- Centres a drone's rotor in its bearings and the propeller on the rotor.
- Datum: underside of the lower bearing, z up.
- Two 6001 bearings, 12 mm bore and 8 mm high, start at z 0 and z 24, with a spacer between their inner rings.
- The rotor's cast bell rests on the upper inner ring at z 32. Its 14 mm bore runs up to its top face at z 51.
- On that face lies the propeller's lower plate, 4 mm thick, with an 18.05 mm bore to be centred. The plate is screwed to the bell, so drive torque bypasses the shaft.
- Below z 0 a 25 mm bore is open for 9 mm.
- Load: 216 N upward, at up to 4,430 rpm.
- Needed: 8,000 a year.

The bell lifts with 216 N and the bearings must hold it down. So the shaft works as a bolt: a head on the bell's top face, and an M5 thread, 12 mm deep, in the lower end. A screw and washer there clamp bell, rings and spacer into one stack. The thrust alone puts only 216 / 14.2 = 15 MPa on the screw.

Diameters step one way, 12, 14 and 18 mm, so the shaft drops in from above. The lower end stops at z 0.3, so the washer bears on the ring and not on the shaft. The 14.02 mm seat is a light press in the bell. The head is 17.96 mm across and 3 mm high, which centres the plate and stays below its top.

I turn 42CrMo4 with stock on the seats, harden it to 45 HRC against fretting under the rings, and grind last, which removes any distortion.

The part in CadQuery (millimetres):

```python
"""Motor shaft. The lower bearing's underside, z 0 in the brief, is at z 34 here."""

import cadquery as cq

PITCH = {3: 0.5, 4: 0.7, 5: 0.8, 6: 1, 8: 1.25}
BEARING = (12, 28, 8)
BEARING_Z = (34, 58)
TOWER_TOP = 66
SHAFT_TAP = (5, 12)
BOSS_TOP = 85
SPIGOT_D = 18
SHAFT_SEAT = 14


def spun(profile):
    """The profile of (radius, station) points, revolved about Z."""
    return cq.Workplane("XZ").polyline(profile).close().revolve(360, (0, 0, 0), (0, 1, 0))


def tapped(d, depth):
    """A tapped hole at its major diameter, up from z 0; blind, with the drill's run-on and point."""
    core = d - PITCH[d]
    end = depth + 3 * (d - core)
    return spun([(0, 0), (d / 2, 0), (d / 2, depth), (core / 2, depth), (core / 2, end), (0, end + 0.3 * core)])


def shaft_profile():
    """From the tapped end up: journals, the seat that is pressed into the bell, and the head that centres the propeller."""
    end, journal, seat, head = BEARING_Z[0] + 0.3, BEARING[0] / 2, SHAFT_SEAT / 2 + 0.01, SPIGOT_D / 2 - 0.02
    return [(journal - 0.5, end), (journal, end + 0.5), (journal, TOWER_TOP + 1), (seat - 0.5, TOWER_TOP + 1), (seat, TOWER_TOP + 2), (seat, BOSS_TOP),
            (head, BOSS_TOP), (head, BOSS_TOP + 2.5), (head - 0.5, BOSS_TOP + 3)]


def make_motor_shaft():
    profile = shaft_profile()
    shaft = spun([(0, profile[0][1]), *profile, (0, profile[-1][1])])
    return shaft.cut(tapped(*SHAFT_TAP).translate((0, 0, profile[0][1])))


result = make_motor_shaft()
```
